- One step of a hand-turned reduction train inside a focus knob; three identical units in a row, so 9,000 a year.
- Turns freely on a plain 3 mm steel pin or shaft.
- All gears: module 0.5, 20 degrees, centres 14.5 mm apart.
- Heights from its lower face. It drives a 46-tooth wheel, profile shift -0.3, at 0.1 to 3.3 mm.
- It is driven by a 12-tooth pinion, shift +0.3, at 3.5 to 7.1 mm.
- The next unit on the same pin begins at 7.0 mm.
- Room around its axis: 12.6 mm radius.
- Worst load: 87 N at the mesh with the 46-tooth wheel, when a student forces the knob against its stop. Otherwise about 15 N.
- Greased for life.

Centres of 14.5 mm at module 0.5 mean 58 teeth a pair, so this part needs 12 teeth below and 46 above, with shifts of +0.3 and -0.3 to match. The wheel's tips reach 11.85 mm, inside the 12.6 allowed.

At 87 N the small teeth see about 87 / (3.2 x 0.5 x 0.3) = 180 MPa. That rules out plastics; I take 42CrMo4. The two gears touch, so a hob cutting the small one would run into the large one. Metal injection moulding forms both at once, and 9,000 a year carry the mould.

The pinion is 3.6 mm high and the wheel 3.2, 6.8 in all, which leaves 0.2 to the next unit. The bore is 3.12 mm, a free fit on the pin, with almost 1 mm of metal left under the small teeth.

CAD program (CadQuery, mm):

```python
"""Cluster gear."""

from math import acos, cos, degrees, pi, radians, sin, tan
import cadquery as cq

MODULE, PRESSURE = 0.5, radians(20)  # all gears


def polar(r, angle):
    return r * cos(radians(angle)), r * sin(radians(angle))


def gear(teeth, z0, shift=0.0, backlash=0.05):
    """An involute spur gear's outline at height z0, with a tooth on +x."""
    pitch = MODULE * teeth / 2
    radii = pitch - (1.25 - shift) * MODULE, pitch, pitch + (1 + shift) * MODULE
    involute = lambda r: tan(a := acos(min(pitch * cos(PRESSURE) / r, 1))) - a
    half = [degrees((pi / 2 + 2 * shift * tan(PRESSURE) - backlash / MODULE) / teeth + involute(pitch) - involute(r)) for r in radii]
    outline = cq.Workplane("XY", origin=(0, 0, z0)).moveTo(*polar(radii[0], -half[0]))
    for k in range(teeth):
        rise, fall = ([polar(r, k * 360 / teeth + way * h) for r, h in zip(radii, half)] for way in (-1, 1))
        if k > 0:
            outline = outline.lineTo(*rise[0])
        outline = (
            outline.threePointArc(rise[1], rise[2])
            .lineTo(*fall[2])
            .threePointArc(fall[1], fall[0])
        )
    return outline.close()


def toothed(teeth, z0, z1, **form):
    return gear(teeth, z0, **form).extrude(z1 - z0)


FINE_D = 3
SMALL = 12
LARGE = 46
SHIFT = 0.3
GEAR_W = 3.2
GEAR_STEP = 3.5

cluster = (
    toothed(SMALL, 0, GEAR_STEP + 0.1, shift=SHIFT, backlash=0.08)
    .rotate((0, 0, 0), (0, 0, 1), 180 / SMALL)
    .union(toothed(LARGE, GEAR_STEP + 0.1, GEAR_STEP + 0.1 + GEAR_W, shift=-SHIFT, backlash=0.08))
    .faces(">Z")
    .workplane(origin=(0, 0, 0))
    .hole(FINE_D + 0.12)
)

result = cluster
```
